- Joins side plate, top plate and rear plate in an upper corner of a box-shaped boom.
- Datum: the boom's hinge axis; u forward, v up.
- Side plate: u −8 to 656, M5 screws at u 138, 340, 542, v 105.
- Top plate: underside at v 110, M5 screws at u 60, 240, 435, 600, 6 mm in from the side plate.
- Rear plate at u −8: one M5 at v 97.
- A 14 mm lift pin crosses at u 194, v 96. It must bear in the side plates only.
- An inner boom slides past, 13 mm from the side plate. Its screw heads stand 2.8 mm proud, up to v 80.
- Bending at the lift pin: 220 N m.
- 40 a year.

Three plates meet here at right angles, and all need threads. A solid bar gives them without welding, so the side plates stay flat for the sliding boom.

The width is set by the 13 mm gap: 12 mm leaves 1 mm of clearance. The height is set by the lift pin. Its hole is 15 mm, so the 14 mm pin never touches the bar, and 26 mm of height leaves 4.5 mm below the hole and 6.5 above. The underside, at v 84, stays above the passing screw heads.

If the corner bars alone took the bending, over about 99 mm of depth, each top bar would carry 1.1 kN. Through the 132 mm² left at the hole, that is 8 MPa. It is sawn from 30 x 12 mm flat bar of 6061-T6, 664 mm long, milled to 26 mm high, then drilled and tapped in a jig.

The part in OpenSCAD (millimetres):

```openscad
// Boom top bar. x is u; z = 0 is the bar's mid-height, at v 97.

$fn = 96;

PLATE = 4;
BOOM_REAR = -8;
BOOM_FRONT = 656;
BOOM_TOP = 114;
BAR = 12;
TOP_BAR_H = 26;
BOOM_SIDE_SCREWS = [138, 340, 542];
BOOM_LID_SCREWS = [60, 240, 435, 600];
BOOM_SCREWS_V = [-2, 105];
LIFT_U = 194;
LIFT_V = 96;
LIFT_PIN_D = 14;
PITCHES = [[3, 0.5], [4, 0.7], [5, 0.8], [6, 1], [8, 1.25], [10, 1.5]];
TOP_BAR_V = BOOM_TOP - PLATE - TOP_BAR_H / 2;
eps = 0.01;

// Blind threads, with the core hole three pitches deeper and the drill's point.
module tap(d, depth) {
    pitch = lookup(d, PITCHES);
    core = d - pitch;
    reach = depth + 3 * pitch;
    rotate_extrude()
        polygon([
            [0, eps],
            [0, -reach - core / 2 / tan(59)],
            [core / 2, -reach],
            [core / 2, -depth],
            [d / 2, -depth],
            [d / 2, eps]
        ]);
}

difference() {
    rotate([90, 0, 0])
        linear_extrude(BAR, center = true)
            difference() {
                translate([BOOM_REAR, -TOP_BAR_H / 2])
                    square([BOOM_FRONT - BOOM_REAR, TOP_BAR_H]);
                for (u = BOOM_SIDE_SCREWS)
                    translate([u, BOOM_SCREWS_V[1] - TOP_BAR_V])
                        circle(d = 5);
                // the lift pin bears in the side plates alone
                translate([LIFT_U, LIFT_V - TOP_BAR_V])
                    circle(d = LIFT_PIN_D + 1);
            }

    for (u = BOOM_LID_SCREWS)
        translate([u, 0, TOP_BAR_H / 2])
            tap(5, 10);
    translate([BOOM_REAR, 0, 0])
        rotate([0, -90, 0])
            tap(5, 10);
}
```
